A charging socket has to sit behind a small lid in a robot's flank, in front of an aluminium channel. Datum: the channel's web, midway between two M6 screws that already pass it, 54 mm apart.
- The socket's mounting face is 22.5 mm above the web. Its thread is M12, and body and tags reach 20 mm behind the face.
- The screws' ends and lock nuts may hold the bracket. No new holes in the channel.
- The screws' line runs 8 mm from one flange's inner side, and the corner there has a 2 mm radius. The flange stands 16 mm above the web.
- Staff push and pull a plug with up to 40 N.
- 1,500 a year.

I bridge the web from one screw to the other, with the socket in the middle of the span. The feet go under nuts that are there anyway, so the bracket costs no fasteners. It is 1.5 mm DC01, laser cut, bent four times and zinc plated.

The strap is 12 mm wide, which puts its edge 6 mm from the screw line, where the flange's root radius begins. Above the flange there is more room, so the top widens to 19 mm round the 12.2 mm hole. Without that, the hole would cut the strap in two.

Taken as a simple beam over 30 mm, 40 N gives 0.3 N m. The 6.8 mm of metal left beside the hole then sees 118 MPa at most, and less in fact, as the legs hold the ends. The height leaves 2.5 mm between the socket's tags and the web.

CAD program (FreeCAD, mm):

```python
"""Socket bracket. A bridge over the channel's web, between its two rear screws; the socket's face lies on z = 0."""

import math

import FreeCAD as App
import Part
from FreeCAD import Vector

CLEAR = {3: 3.4, 4: 4.5, 5: 5.5, 6: 6.6, 8: 9}
CHANNEL_X = 205
CHANNEL_WEB = 5
MOUNT_T = 1.5
FOOT_LEVELS = (-182, -128)
JACK_X = 232.5
JACK_D = 12
JACK_STRAP = (12, 15)


def rounded(points, radii):
    """A polygon whose corners have the given radii (0: sharp)."""
    corners = [Vector(x, y, 0) for x, y in points]
    ends, arcs = [], []
    for i, (p, radius) in enumerate(zip(corners, radii)):
        if not radius:
            ends.append((p, p))
            continue
        u = (corners[i - 1] - p).normalize()
        v = (corners[(i + 1) % len(corners)] - p).normalize()
        half = u.getAngle(v) / 2
        reach = radius / math.tan(half)
        middle = p + (u + v).normalize() * (radius / math.sin(half) - radius)
        start, end = p + u * reach, p + v * reach
        ends.append((start, end))
        arcs.append((i, Part.Arc(start, middle, end).toShape()))
    arcs = dict(arcs)
    edges = []
    for i, (start, end) in enumerate(ends):
        if i in arcs:
            edges.append(arcs[i])
        edges.append(Part.LineSegment(end, ends[(i + 1) % len(ends)][0]).toShape())
    return Part.Face(Part.Wire(edges))


def both(points):
    """An outline from its half at +x."""
    return points + [(-x, y) for x, y in points[::-1]]


def folded(points, t):
    """The section of bent sheet: points follow one face, the metal lies to their left, and each bend has an inner radius of t."""
    line = [Vector(x, y, 0) for x, y in points]
    ways = [(b - a).normalize() for a, b in zip(line, line[1:])]
    normals = [Vector(-w.y, w.x, 0) for w in ways]
    shifts = [normals[0], *((a + b) * (1 / (1 + a.dot(b))) for a, b in zip(normals, normals[1:])), normals[-1]]
    radii = [0, *(2 * t if a.cross(b).z > 0 else t for a, b in zip(ways, ways[1:])), 0]
    other = [p + s * t for p, s in zip(line, shifts)]
    return rounded([(p.x, p.y) for p in line + other[::-1]], radii + [r and 3 * t - r for r in radii[::-1]])


width, span = JACK_STRAP
rise, pitch = JACK_X - CHANNEL_X - CHANNEL_WEB - MOUNT_T, FOOT_LEVELS[1] - FOOT_LEVELS[0]

section = folded(both([(pitch / 2 + 7, -rise), (span, -rise), (span, 0)]), MOUNT_T)
section.Placement = App.Placement(Vector(0, width / 2, 0), App.Rotation(Vector(1, 0, 0), 90))
strap = section.extrude(Vector(0, -width, 0))

x, y = (JACK_D + 8) / 2, (JACK_D + 7) / 2
pad = rounded([(-x, -y), (x, -y), (x, y), (-x, y)], [2] * 4)
pad = pad.translated(Vector(0, 0, -MOUNT_T)).extrude(Vector(0, 0, MOUNT_T))
bracket = strap.fuse(pad).removeSplitter()

holes = [Part.makeCylinder(JACK_D / 2 + 0.1, MOUNT_T, Vector(0, 0, -MOUNT_T))]
for x in (-pitch / 2, pitch / 2):
    holes.append(Part.makeCylinder(CLEAR[6] / 2, MOUNT_T, Vector(x, 0, -rise - MOUNT_T)))

result = bracket.cut(holes).removeSplitter()
Part.show(result)
```
